This is the fixed foot of an electric underwater arm. It bolts to a vehicle and houses the drive that turns the arm about an upright axis. Depths run down from the drive's hub face.

- Vehicle: upright face, four M6 on 60 × 60 mm, two 5 mm dowels 40 mm apart on the upper screws' line.
- Drive, from above: O-ring land 82.6 mm from 9.9 deep, M82 × 1 lock ring to 20, 80 mm case resting at 34.5 on a 72 mm bore. Six 3 mm pins on a 76.8 mm circle, at 45, 95, 150, 210, 265 and 315° from the vehicle's direction.
- Its 61 mm board, 60 deep, must be reachable from below. The arm's common cap closes the foot: M68 × 1, with an O-ring in a 69 mm bore 4 deep.
- Connector: 22 mm square, 13 high, 12 mm sealed spigot, four M3 on 15 × 15 mm. An M6 vacuum plug.
- Two 3 mm holes in each side edge of the plate, 6 deep, 4 mm from the vehicle's face, 4 and 71 mm below the hub's face.
- A 90 mm link turns above.
- 30 bar outside; 130 N m at the vehicle's face.
- Width up to 100 mm; 120 a year.

Thirty bar and a bolted face in one piece suggest a solid block: 6061-T6 billet, milled, with the bores turned, then hard anodised. At 120 a year a casting would hardly repay its pattern, and its pores could leak.

The drum is 90 mm across. Its 86 mm chamber leaves a 2 mm wall, which sees 3 × 45 / 2 = 68 MPa. A 5 mm rib inside carries the drive case and its pins. The foot opens through an M68 thread, wide enough for the board.

An 8 mm plate meets the vehicle, tied to the drum by a 30 mm web and a shelf at top and bottom. The 130 N m over 60 mm pull each of two screws with 1.1 kN. Pockets 5 mm deep lighten the plate's back and leave 3 mm.

The connector sits in a 14 mm deep pocket, 1 mm below the mounting face, and its cable leaves upward. The vacuum port opens into the connector's bore.

The part in FreeCAD (millimetres):

```python
"""Base. z runs up the drive's axis from the foot's underside, so the hub's face, from which the brief's depths run down, is at z = 79. The vehicle's face is at x = 68."""

import math
import FreeCAD as App
import Part
from FreeCAD import Vector


class Size:
    """The arm's larger joint. LAND_D, LOCK_THREAD, CASE_D, RIB_D, CHAMBER_D and PIN_CIRCLE are those of a joint of 40 mm radius, and d() widens them to this one."""

    def __init__(self, radius, gear_back):
        self.radius = radius
        self.gear_back = gear_back  # the rigid ring's rear face, from the hub's face

    @property
    def rib(self):  # the shoulder on which the drive case rests, from the hub's face
        return self.gear_back + 3

    def d(self, small):
        return small + 2 * (self.radius - 40)


LARGE = Size(45, 31.5)
RECESS_R = 4
BASE_SEAM = 72
BRACKET_WIDTH, BRACKET_BACK, BRACKET_PLATE, BRACKET_WEB = 80, 68, 8, 30
RECESS, EAR_TOP, EAR_R, EAR_BLEND, BRACKET_EDGE_R = (10, 61), 83, 5, 5, 1.5
SIDE_HOLES = (3, (8, 75), 6)  # in both edges of the bracket's plate: d, heights, deep
MOUNT_HOLES = [(y, z) for y in (-30, 30) for z in (5, 65)]  # M6, tapped 10.5 deep
MOUNT_DOWELS = (5, [(-20, 65), (20, 65)], 7)  # for the vehicle's ISO 2338 pins: d, y and z, deep
BACK_POCKET = (18, 44, 5, 26, 36)  # two in the bracket's back: wide, high, deep, middle y and z
FOOT_POCKET = (78, ((52, 70), (63, 46)), 6.5)  # under the bracket's foot: from this diameter to each x and width, deep
PORT_POCKET, PORT_Z, VENT_X = (24, 9.5, 14), 23, 48  # the pocket opens upward between the ears: wide, from this height, deep
CONNECTOR_SPIGOT = (12, 2.5)
CONNECTOR_SCREWS = (15, 10, 8.5)
CHAMFER = 0.4
BOND = 0.02
DOWEL_D = 3
CAP_D = 69
CAP_THREAD = 68
CAP_T = 4
CAP_RIM = 9
SEAM = 7
FRONT = 9.9
LAND_D, LAND_END, LOCK_THREAD, LOCK_END = 72.6, 13.7, 72, 19.5
CASE_D = 70
RIB_D = 62
RIB = 5
CHAMBER_D = 76
PIN_CIRCLE = 66.8
PIN_ANGLES = (45, 135, 185, 240, 300, 355)
BASE_CLOCK = -90


def polar(d, angles):
    return [(d / 2 * math.cos(math.radians(a)), d / 2 * math.sin(math.radians(a))) for a in angles]


def steps(z, *rows):
    """(diameter, up to z) rows from z on, as (radius, z) points."""
    points = []
    for d, end in rows:
        points += [(d / 2, z), (d / 2, end)]
        z = end
    return points


def broken(points, way, most=CHAMFER):
    """An outside (way 1) or a bore (way -1) with a chamfer on each edge that leads in from either end."""
    line = [(-1000, points[0][1]), *((way * r, z) for r, z in points), (-1000, points[-1][1])]
    out = []
    for k, (s, z) in enumerate(line[1:-1], 1):
        corner = [(s, z)]
        for side, passed in ((-1, line[:k]), (1, line[k + 1:])):
            (s0, z0), (s1, z1) = line[k + side], line[k - side]
            if s and abs(z0 - z) < 1e-6 and s > max(p[0] for p in passed) + 0.1 and abs(z1 - z) > 0.1 + 4 * abs(s1 - s):
                c = min(most, (s - s0) * 0.6, abs(z1 - z) / 3)
                corner = [(s - c, z), (s + (s1 - s) * c / abs(z1 - z), z - side * c)][::-side]
        out += corner
    return [(way * s, z) for s, z in out]


def turned(inside):
    """The room of a bore."""
    wall = broken(inside, -1)
    points = [Vector(r, 0, z) for r, z in [*wall, (0, wall[-1][1]), (0, wall[0][1])]]
    half = Part.Face(Part.makePolygon(points + points[:1]))
    return half.revolve(Vector(0, 0, 0), Vector(0, 0, 1), 360)


def outline(x, corners):
    """A face across the x axis with square corners, each given as y, z and its radius."""
    points = [Vector(x, y, z) for y, z, _ in corners]
    arcs, ends = [], []
    for k, p in enumerate(points):
        r = corners[k][2]
        a = (points[k - 1] - p).normalize()
        b = (points[(k + 1) % len(points)] - p).normalize()
        start, end = p + a * r, p + b * r
        arcs.append([Part.Arc(start, p + (a + b) * (r * (1 - math.sqrt(0.5))), end).toShape()] if r else [])
        ends.append((start, end))
    edges = []
    for k, arc in enumerate(arcs):
        edges += [Part.LineSegment(ends[k - 1][1], ends[k][0]).toShape(), *arc]
    return Part.Face(Part.Wire(edges))


def socket_rows(size, relief=CHAMBER_D - 0.5):
    """The bore that takes a cartridge: O-ring land, thread, relief, seat, rib."""
    return [(size.d(LAND_D), LAND_END + 0.2), (size.d(LOCK_THREAD), LOCK_END + 0.5), (size.d(relief), size.rib - 7),
            (size.d(CASE_D), size.rib), (size.d(RIB_D), size.rib + RIB)]


def capped_bore(size, end):
    return steps(FRONT, *socket_rows(size), (size.d(CHAMBER_D), end - CAP_RIM), (CAP_THREAD, end - CAP_T), (CAP_D, end))


def key_pins(size, clock):
    return polar(size.d(PIN_CIRCLE), [a + clock for a in PIN_ANGLES])


def roll_frame(seam, x=0):
    return App.Placement(Vector(x, 0, seam + SEAM), App.Rotation(Vector(1, 0, 0), 180))


BASE_TOP = BASE_SEAM + SEAM - FRONT
PORT_FACE = BRACKET_BACK - PORT_POCKET[2]


def base_skin():
    inner, half = BRACKET_BACK - BRACKET_PLATE, BRACKET_WIDTH / 2

    recess = Part.makeBox(inner - 5, 45, RECESS[1] - RECESS[0], Vector(5, BRACKET_WEB / 2, RECESS[0]))
    recess = recess.cut(Part.makeCylinder(LARGE.radius, EAR_TOP))
    recess = recess.makeFillet(RECESS_R, recess.Edges)

    base = Part.makeCylinder(LARGE.radius, EAR_TOP)
    base = base.fuse(Part.makeBox(BRACKET_BACK, 2 * half, EAR_TOP, Vector(0, -half, 0))).removeSplitter()
    upright = [e for e in base.Edges if abs(e.CenterOfMass.z - EAR_TOP / 2) < 0.1]
    base = base.makeFillet(10, [e for e in upright if 0 < e.CenterOfMass.x < 30])
    upright = [e for e in base.Edges if abs(e.CenterOfMass.z - EAR_TOP / 2) < 0.1]
    base = base.makeFillet(1, [e for e in upright if e.CenterOfMass.x > BRACKET_BACK - 0.1])

    shelf = Part.makeBox(200, 200, 30, Vector(inner - 200, -100, BASE_TOP))
    shelf = shelf.makeFillet(EAR_BLEND, [e for e in shelf.Edges if e.BoundBox.YLength > 100])
    base = base.cut(shelf)

    # the shelf's rim and the ears' front edges, without the two seams of the blend between them
    rim = []
    for e in base.Edges:
        c = e.CenterOfMass
        seam = abs(c.y) < 0.1 and c.x > 0 and c.z < EAR_TOP - 0.1
        if c.z > BASE_TOP - 0.1 and c.x < inner + 0.1 and not seam:
            rim.append(e)
    base = base.makeFillet(BRACKET_EDGE_R, rim)

    base = base.cut(recess)
    base = base.cut(recess.mirror(Vector(0, 0, 0), Vector(0, 1, 0)))
    return base.removeSplitter()


def back_pockets():
    wide, high, deep, y, z = BACK_POCKET
    pockets = []
    for middle in (-y, y):
        face = outline(BRACKET_BACK, [(middle + a * wide / 2, z + b * high / 2, 6)
                                      for a, b in ((-1, -1), (1, -1), (1, 1), (-1, 1))])
        pockets.append(face.extrude(Vector(-deep, 0, 0)))
    return pockets


def foot_pocket():
    """The pocket's outline has the round corners that a cutter leaves."""
    d, ((x1, wide1), (x2, wide2)), deep = FOOT_POCKET
    r = 4.2
    y1, y2 = wide1 / 2, wide2 / 2
    # the cutter's middle where it touches both the ring and the pocket's side
    cx, cy = math.sqrt((d / 2 + r) ** 2 - (y1 - r) ** 2), y1 - r
    tip = d / 2 / (d / 2 + r)
    turn = (math.pi / 2 + math.pi + math.atan2(cy, cx)) / 2
    k = r * math.sqrt(0.5)
    sides = []
    for side in (1, -1):
        def at(x, y):
            return Vector(x, side * y, 0)

        sides.append([
            Part.Arc(at(cx * tip, cy * tip), at(cx + r * math.cos(turn), cy + r * math.sin(turn)), at(cx, y1)).toShape(),
            Part.LineSegment(at(cx, y1), at(x1 - r, y1)).toShape(),
            Part.Arc(at(x1 - r, y1), at(x1 - r + k, y1 - r + k), at(x1, y1 - r)).toShape(),
            Part.LineSegment(at(x1, y1 - r), at(x1, y2)).toShape(),
            Part.LineSegment(at(x1, y2), at(x2 - r, y2)).toShape(),
            Part.Arc(at(x2 - r, y2), at(x2 - r + k, y2 - r + k), at(x2, y2 - r)).toShape(),
        ])
    end = Part.LineSegment(Vector(x2, y2 - r, 0), Vector(x2, r - y2, 0)).toShape()
    ring = Part.Arc(Vector(cx * tip, -cy * tip, 0), Vector(d / 2, 0, 0), Vector(cx * tip, cy * tip, 0)).toShape()
    return Part.Face(Part.Wire([*sides[0], end, *sides[1][::-1], ring])).extrude(Vector(0, 0, deep))


def port_pocket():
    """The connector lies under the mounting face, and its cable leaves between the ears."""
    wide, bottom, deep = PORT_POCKET
    half = wide / 2
    face = outline(BRACKET_BACK, [(-half, bottom, 6), (half, bottom, 6), (half, EAR_TOP, EAR_R), (50, EAR_TOP, 0),
                                  (50, EAR_TOP + 30, 0), (-50, EAR_TOP + 30, 0), (-50, EAR_TOP, 0), (-half, EAR_TOP, EAR_R)])
    return face.extrude(Vector(-deep, 0, 0))


def connector_screws(z=0):
    half = CONNECTOR_SCREWS[0] / 2
    return [(a, z + b) for a in (-half, half) for b in (-half, half)]


def side_holes():
    return [(BRACKET_BACK - BRACKET_PLATE / 2, z) for z in SIDE_HOLES[1]]


roll = roll_frame(BASE_SEAM).toMatrix()
cuts = [turned(capped_bore(LARGE, BASE_SEAM + SEAM)).transformed(roll)]
for x, y in key_pins(LARGE, BASE_CLOCK):
    cuts.append(Part.makeCylinder((DOWEL_D + BOND) / 2, RIB, Vector(x, y, LARGE.rib)).transformed(roll))
cuts.append(port_pocket())
cuts += back_pockets()
cuts.append(foot_pocket())
for points, d, x, depth in ((MOUNT_HOLES, 6, BRACKET_BACK, 12), (MOUNT_DOWELS[1], MOUNT_DOWELS[0], BRACKET_BACK, MOUNT_DOWELS[2]),
                            ([(0, PORT_Z)], CONNECTOR_SPIGOT[0], PORT_FACE, 17), (connector_screws(PORT_Z), 3, PORT_FACE, CONNECTOR_SCREWS[2])):
    cuts += [Part.makeCylinder(d / 2, depth, Vector(x, y, z), Vector(-1, 0, 0)) for y, z in points]
cuts.append(Part.makeCylinder(3, PORT_Z, Vector(VENT_X, 0, 0)))  # the vacuum port opens into the connector's
for side in (1, -1):
    for x, z in side_holes():
        cuts.append(Part.makeCylinder(SIDE_HOLES[0] / 2, SIDE_HOLES[2], Vector(x, side * BRACKET_WIDTH / 2, z), Vector(0, -side, 0)))

base = base_skin()
for tool in cuts:
    base = base.cut(tool)

result = base.removeSplitter()
Part.show(result)
```
